A drive tray is sold without its drive. Something must fill the drive's place in transit and in the running server, and still let cooling air through from front to rear. Datum: middle of the lower edge at the plug end, in mm.
- Envelope: 70.2 wide, 100.45 long, 9.5 high.
- Tray: steel walls 0.6 thick, 70.2 apart, with 3.2 mm holes at 14 and 90.6 from the plug end, 3 up. It should brace these walls.
- A live connector 42 wide, centred 4.8 to the right, reaches 5.5 into the envelope and must not be touched.
- Its screws must not be usable in a real drive, which has M3 threads.
- Air leaves upward, through a vented cover.
- V-0, light, cheap; 20,000 a year.

A solid block of this size would weigh 70 g in plastic and stop the air. I mould an open-topped shell in ABS V0 instead, with a 1.2 mm floor and 1.4 mm walls. Three notches in the front wall and six holes in the rear one let air through, and the open top faces the vented cover.

The plug end is set back by 6 mm over a width of 55 mm, so the connector stands free.

Four bosses take thread-forming screws of 2.2 x 6 mm in 1.8 mm pilot holes. These are too thin to grip an M3 thread, so nobody can mount a drive with them. Round pads at the screws stand out to the full 70.2 mm. The tray's walls are then clamped against something solid and aren't drawn inward.

The outer walls have 0.6° of draft, and the mould parts at the rim. The screw holes and air holes need side cores.

The part in CadQuery (millimetres):

```python
"""Dummy drive. About the middle of its lower edge at the plug end; outline and side holes of SFF-8201."""

import cadquery as cq

DRIVE_W, DRIVE_L, DRIVE_H = 69.85, 100.45, 9.5
DRIVE_HOLES = (14, 90.6)
DRIVE_HOLE_Z = 3
DUMMY_RECESS, DUMMY_WALL, DUMMY_HOLE_PITCH = (55, 6), 1.4, 8.8
DUMMY_BOSS, DUMMY_BOSS_REACH = 5.4, (8.5, 5)  # width; reach from the side at its foot and top
DUMMY_FLOOR, DUMMY_PAD, DUMMY_PILOT = 1.2, 4.8, (1.8, 6)
DRAFT = 0.6
SEAT_W = 70.2


def level(z):
    return cq.Workplane("XY", origin=(0, 0, z))


def rod(at, side, d, length):
    """A cylinder from a point on the given side, towards the middle."""
    return cq.Workplane("YZ", origin=at).circle(d / 2).extrude(-side * length)


def patch(middle, size, r):
    """A rectangle about its middle, with corners of radius r."""
    return cq.Sketch().rect(*size).vertices().fillet(r).moved(cq.Location(cq.Vector(*middle)))


def dummy_rim():
    x, (recess_w, recess_l) = DRIVE_W / 2, DUMMY_RECESS
    outline = cq.Wire.makePolygon(
        [
            cq.Vector(px, py, DRIVE_H)
            for px, py in (
                (-x, -DRIVE_L),
                (x, -DRIVE_L),
                (x, 0),
                (recess_w / 2, 0),
                (recess_w / 2, -recess_l),  # clears the receptacle
                (-recess_w / 2, -recess_l),
                (-recess_w / 2, 0),
                (-x, 0),
            )
        ],
        close=True,
    )
    return level(DRIVE_H).newObject([outline.fillet2D(2, outline.Vertices())]).toPending()


def dummy_air_holes():
    plane = cq.Workplane("XZ", origin=(0, -DUMMY_RECESS[1] - DUMMY_WALL - 1, 0))
    return (
        plane.pushPoints([(n * DUMMY_HOLE_PITCH, DRIVE_H / 2 + 0.2) for n in (-2.5, -1.5, 1.5, 2.5)])
        .circle(3.3)
        .extrude(-(DUMMY_WALL + 2))
        .pushPoints([(n * DUMMY_HOLE_PITCH, DRIVE_H / 2 - 0.6) for n in (-0.5, 0.5)])
        .slot2D(5, 3.6, 90)
        .extrude(-(DUMMY_WALL + 2))
    )


half, top = DRIVE_W / 2, DRIVE_HOLE_Z + DUMMY_BOSS / 2
dummy = (
    dummy_rim()
    .extrude(-DRIVE_H, taper=DRAFT)
    .cut(dummy_rim().offset2D(-DUMMY_WALL).extrude(DUMMY_FLOOR - DRIVE_H, taper=DRAFT))
    .cut(dummy_air_holes())
)

# Bosses and pads for four screws that form their own thread
for y in DRIVE_HOLES:
    for side in (-1, 1):
        boss = cq.Workplane("XY").placeSketch(
            *(
                patch((side * (half - (reach + 1) / 2), -y, z), (reach - 1, DUMMY_BOSS - 0.03 * z), 0.4)
                for z, reach in zip((DUMMY_FLOOR, top), DUMMY_BOSS_REACH)
            )
        ).loft()
        seat = (side * SEAT_W / 2, -y, DRIVE_HOLE_Z)
        dummy = dummy.union(boss).union(rod(seat, side, DUMMY_PAD, 0.8)).cut(rod(seat, side, *DUMMY_PILOT))

# air notches in the front wall
notches = (
    level(DRIVE_H)
    .center(0, -DRIVE_L)
    .rarray(20, 1, 3, 1)
    .rect(14, 6)
    .extrude(-6.5, taper=2)
)
dummy = dummy.cut(notches)

result = dummy
```
